A hand lever locks the folding arm of a spraying drone by pushing this part past dead centre onto a hardened steel flat, where it then stays pressed in flight. Taking the axis of its 6 mm steel pin as datum, the flat lies 5 mm away and is 20 mm long, centred between the two lever cheeks, which stand 22.5 mm apart. The lever turns on a pivot pin that is eccentric by 0.6 mm; turning this pin sets the lock free of play. The contact carries up to 1.0 kN, the lock is worked several times a day in spray mist and wash water without grease, and 800 are needed a year.

The load meets the flat along a line, so surface strength decides the material. Over 20 mm, 1.0 kN is 50 N/mm, and on a 5 mm radius that gives 0.418 × √(50 × 200,000 / 5) = about 590 MPa of contact pressure. Soft stainless would flatten. I turn the roller from 420 stainless, which resists the wash water, and harden it to 52 HRC.

The outside is 10 mm, to reach the flat from the pin. The bore is 6.1 mm, which leaves 0.1 mm of play so that it rolls without grease, and a wall of 1.95 mm. Under load the play lies on the far side of the pin, so the roller reaches 3 + 1.95 = 4.95 mm; the lever's eccentric pivot takes up the missing 0.05 mm. At 22 mm long it overlaps the flat at both ends and has 0.5 mm of end play between the cheeks. Both bore and outside are ground after hardening, because scale or distortion would make it drag. Chamfers of 0.3 mm keep the ends from scraping the cheeks.

The model, in CadQuery:

```python
"""Roller."""

import cadquery as cq

ROLLER_D = 10
ROLLER_L = 22
ROLLER_PIN_D = 6


def sleeve(bore, d, length, edge=0.3):
    return (
        cq.Workplane("XY")
        .circle(d / 2)
        .circle(bore / 2)
        .extrude(length)
        .faces("<Z or >Z")
        .edges()
        .chamfer(edge)
    )


result = sleeve(ROLLER_PIN_D + 0.1, ROLLER_D, ROLLER_L)
```
